A vibrating sieve's motor drives its hanging casing through a rubber coupling. The guard encloses that coupling, hangs from the casing and moves with it. Two equal pieces make one guard, so 300 are needed a year.

Datum: the shaft axis and the casing's flat underside, with depths measured downward.

- Four M6 threads in the underside, at 95 mm radius and 90° apart, hold the pair.
- The widest turning part is 120 mm across, from 41 to 61 mm deep.
- A fixed curb lies 77 mm deep, and the guard must not touch it.
- The casing moves about 2 mm each way in running, and up to 7 mm as it starts and stops, without contact.
- In steady running, an opening of 4 to 6 mm needs 10 mm to any turning part (ISO 13857).
- The guard comes off with the coupling in place. Paint splashes are usual.

Each piece is half a shell, so it comes off sideways past the shafts. It is laser cut from 1.5 mm DC01 sheet, formed and painted.

The shell is 72 mm high over its tabs, which leaves a 5 mm slot above the curb. Its inner face is 74 mm from the axis at the nearest. That is 14 mm from the turning part, so a 7 mm swell does not touch. From the outer face the reach is 15.5 mm, or 13.5 mm in running, against the 10 mm asked.

A tab cannot be folded from a curved edge. The shell therefore has two flats, each 16 mm wide, a quarter turn apart and joined by arcs. A tab folds outward from each flat and has a 6.6 mm hole at 95 mm radius. The halves stop just short of each other, leaving an upright gap of about 2 mm.

The part in FreeCAD (millimetres):

```python
"""Coupling guard. One half: a rolled shell with two narrow flats, which end in tabs.

The origin is on the shaft axis, level with the shell's lower edge; z runs up, and the casing's underside is at z = 72.
"""

import math

import FreeCAD as App
import Part
from FreeCAD import Vector

spider_z = 263
spider_h = 38
m6_hole = 6.6
casing_z = 378
guard_r, guard_flat, guard_end_angle, guard_gap = 74, 16, 44, 5
guard_screw_r = 95
guard_tab_r = 103
sheet_t = 1.5
guard_z = spider_z + spider_h + guard_gap
guard_h = casing_z - guard_z - 2 * sheet_t


def line(start, end):
    return Part.LineSegment(start, end).toShape()


def arc(start, end, centre):
    """The shorter arc from start to end about centre."""
    middle = (start - centre) + (end - centre)
    middle.normalize()
    return Part.Arc(start, centre + middle * (start - centre).Length, end).toShape()


def guard_tab():
    """The tab on +x: a bend up from the flat, then the flat end with its screw hole."""
    root = guard_r + 2 * sheet_t
    top = guard_h + 2 * sheet_t
    side = -guard_flat / 2
    bend_centre = Vector(root, side, guard_h)
    outline = [
        Vector(guard_r, side, guard_h),
        Vector(root, side, top),
        Vector(guard_tab_r, side, top),
        Vector(guard_tab_r, side, top - sheet_t),
        Vector(root, side, top - sheet_t),
        Vector(guard_r + sheet_t, side, guard_h),
    ]
    profile = Part.Wire([
        arc(outline[0], outline[1], bend_centre),
        line(outline[1], outline[2]),
        line(outline[2], outline[3]),
        line(outline[3], outline[4]),
        arc(outline[4], outline[5], bend_centre),
        line(outline[5], outline[0]),
    ])
    tab = Part.Face(profile).extrude(Vector(0, guard_flat, 0))
    corners = [
        e for e in tab.Edges
        if e.CenterOfMass.x > guard_tab_r - 0.01 and abs(e.CenterOfMass.y) > 0.01
    ]
    tab = tab.makeFillet(4, corners)
    hole = Part.makeCylinder(m6_hole / 2, 3 * sheet_t, Vector(guard_screw_r, 0, guard_h))
    return tab.cut(hole)


def shell_end(radius):
    """The end of the shell below the +x flat; the other end has x and y swapped."""
    a = math.radians(guard_end_angle)
    return Vector(y + radius * math.cos(a), -y - radius * math.sin(a), 0)


def shell_side(radius):
    """The edges of one side of the sheet, from the end below the +x flat to the other end."""
    flat = y + radius
    end = shell_end(radius)
    return [
        arc(end, Vector(flat, -y, 0), Vector(y, -y, 0)),
        line(Vector(flat, -y, 0), Vector(flat, y, 0)),
        arc(Vector(flat, y, 0), Vector(y, flat, 0), Vector(y, y, 0)),
        line(Vector(y, flat, 0), Vector(-y, flat, 0)),
        arc(Vector(-y, flat, 0), Vector(end.y, end.x, 0), Vector(-y, y, 0)),
    ]


r, y = guard_r - guard_flat / 2, guard_flat / 2
outer_r = r + sheet_t
inner_end, outer_end = shell_end(r), shell_end(outer_r)

section = Part.Wire([
    *shell_side(outer_r),
    line(Vector(outer_end.y, outer_end.x, 0), Vector(inner_end.y, inner_end.x, 0)),
    *reversed(shell_side(r)),
    line(inner_end, outer_end),
])
shell = Part.Face(section).extrude(Vector(0, 0, guard_h))

tab = guard_tab()
result = shell.multiFuse([tab, tab.rotated(Vector(0, 0, 0), Vector(0, 0, 1), 90)]).removeSplitter()
Part.show(result)
```
